The hollow nose of a test rover needs a dust-tight lid that also carries connectors and the foot of a support post, which may press on it with 113 N if the nose grounds. Measured from the body's front face, the centre line and the lower edge of the nose's 2 mm aluminium wall, that wall is 130 mm high up to 72 mm ahead and 97 mm high beyond; its inner faces are at ±73 mm and 104 mm ahead, with corners bevelled from (81.5, ±73) to (104, ±60.8). On the low part stand the post, with a foot 12 mm long and 26 mm wide and two M4 screws at (98, ±7), and two M12 connectors at (84, ±56) that rise 19.5 mm; two M8 sockets sit on the high part at (35, ±45). A bead of sealant inside closes the lid's rear edge against the body. Yearly need: two.

One strip of 2 mm 5052 makes the hood, the riser and the step, so the only welds are along the wall. Two folds with a 2 mm inside radius give the 33 mm drop. The connectors rise 19.5 mm from the step and so stay below the hood.

The outline keeps 0.1 mm from the wall's inner faces for the weld. All the holes are laser-cut in the flat: 4.5 mm for the post's screws, 12.2 mm for the M12 stems and 8.2 mm for the M8 sockets. The post stands close to the front wall, which stiffens the sheet under it. Its foot reaches 104 mm ahead and so covers the weld there: the bead is ground flush over the foot's 26 mm before the post is screwed on.

CAD program (CadQuery, mm):

```python
"""Nose top, placed as in the rover: the body's front face is x = 180, and the lower edge of the nose's wall is z = 118."""

from math import hypot
import cadquery as cq

SIDES = (1, -1)  # left, right
CLEAR = {2: 2.4, 2.5: 2.7, 3: 3.4, 4: 4.5, 5: 5.5, 6: 6.6}
SHEET = 2
PORT_HOLE = 8.2
POST_X = 278
POST_SCREW_Y = 7
BODY_FRONT = 180
NOSE_Y = 75
NOSE_FRONT = 286
NOSE_FRONT_Y = 62
NOSE_BEVEL_X = 262
STEP_Z = 215
STEP_X = 252
HOOD_Z = 248
TEE_X = 264
TEE_Y = 56
HOOD_SOCKET = (215, 45)


def folded_sheet():
    """The bent sheet: step, riser and hood, with rounded bends."""
    body = (
        cq.Workplane("XZ")
        .polyline([
            (NOSE_FRONT, STEP_Z),
            (STEP_X, STEP_Z),
            (STEP_X, HOOD_Z),
            (BODY_FRONT, HOOD_Z),
            (BODY_FRONT, HOOD_Z - SHEET),
            (STEP_X - SHEET, HOOD_Z - SHEET),
            (STEP_X - SHEET, STEP_Z - SHEET),
            (NOSE_FRONT, STEP_Z - SHEET),
        ])
        .close()
        .extrude(NOSE_Y, both=True)
    )
    for x, z, radius in [
        (STEP_X, STEP_Z, SHEET),
        (STEP_X - SHEET, STEP_Z - SHEET, 2 * SHEET),
        (STEP_X, HOOD_Z, 2 * SHEET),
        (STEP_X - SHEET, HOOD_Z - SHEET, SHEET),
    ]:
        body = body.edges("|Y").edges(cq.selectors.NearestToPointSelector((x, 0, z))).fillet(radius)
    return body


def nose_plan():
    """What lies inside the wall, with a gap for the weld."""
    gap = SHEET + 0.1
    slope = (NOSE_Y - NOSE_FRONT_Y) / (NOSE_FRONT - NOSE_BEVEL_X)
    shift = gap * hypot(1, slope)
    left = [
        (NOSE_FRONT - gap, NOSE_FRONT_Y + gap * slope - shift),
        (NOSE_BEVEL_X - (shift - gap) / slope, NOSE_Y - gap),
        (BODY_FRONT, NOSE_Y - gap),
    ]
    return (
        cq.Workplane("XY")
        .polyline([(x, -y) for x, y in left[::-1]] + left)
        .close()
        .extrude(HOOD_Z + 1)
        .edges("|Z and (not <X)")
        .fillet(SHEET)
    )


def drill(body, points, z, d):
    """Holes down through the sheet whose top is at z."""
    return (
        body.copyWorkplane(cq.Workplane("XY", origin=(0, 0, z)))
        .pushPoints(points)
        .hole(d, SHEET)
    )


part = folded_sheet().intersect(nose_plan())
part = drill(part, [(POST_X, s * POST_SCREW_Y) for s in SIDES], STEP_Z, CLEAR[4])
part = drill(part, [(TEE_X, s * TEE_Y) for s in SIDES], STEP_Z, 12.2)
part = drill(part, [(HOOD_SOCKET[0], s * HOOD_SOCKET[1]) for s in SIDES], HOOD_Z, PORT_HOLE)

result = part
```
